Inside each arm of a care robot runs a horizontal steel tube of 32 mm diameter, and this post ties the arm's plastic shell to it from below. With the upper face of the shell's 3 mm floor as datum, the tube's axis lies 79 mm above, and an M4 × 10 screw comes up through the floor directly under the axis. The tube carries the resident, so the post only has to hold the shell against a sideways push of about 100 N at its foot; it works indoors, hidden in the arm, and 600 are made a year.

The post fills the space between floor and tube: 79 − 16 = 63 mm. It is 12 mm round bar in S235, sawn to length and tapped, then welded under the tube and powder coated with it.

A push of 100 N at the foot gives 6.3 N m at the weld, or 37 MPa in the bar, so plain mild steel is ample. Twelve millimetres also leaves 4 mm of wall round the M4 thread and gives the shell's floor a flat to sit on.

The top is left square. On a 32 mm tube its edge stands off by about 1.2 mm at most, which the fillet weld fills, so no saddle has to be cut. The thread is 10 mm deep for 7 mm of screw. It lies at the far end from the weld, away from the heat.

The model, in CadQuery:

```python
"""Arm post."""

import cadquery as cq

WALL = 3  # thermoformed ABS, drawn even; it thins to about half where the draw is deepest
WAIST_TOP = 658
WAIST_GAP = 6  # between the housings, lift down, half on each side of the waist line; the loaded arms sag 3
BAR_D = 32
BAR_Z = 743
ARM_FLOOR_Z = WAIST_TOP + WAIST_GAP / 2

PITCHES = {3: 0.5, 4: 0.7, 5: 0.8, 6: 1, 8: 1.25, 12: 1.75}


def tapped(size, deep):
    """A blind thread, and the tap drill's run beyond it."""
    drill = round(size - PITCHES[size] + 0.01, 1)
    thread = cq.Workplane("XY").circle(size / 2).extrude(deep)
    return thread.union(cq.Workplane("XY").circle(drill / 2).extrude(deep + 3 * PITCHES[size]))


ARM_POST_L = BAR_Z - BAR_D / 2 - ARM_FLOOR_Z - WALL

result = cq.Workplane("XY").circle(6).extrude(ARM_POST_L).cut(tapped(4, 10))
```
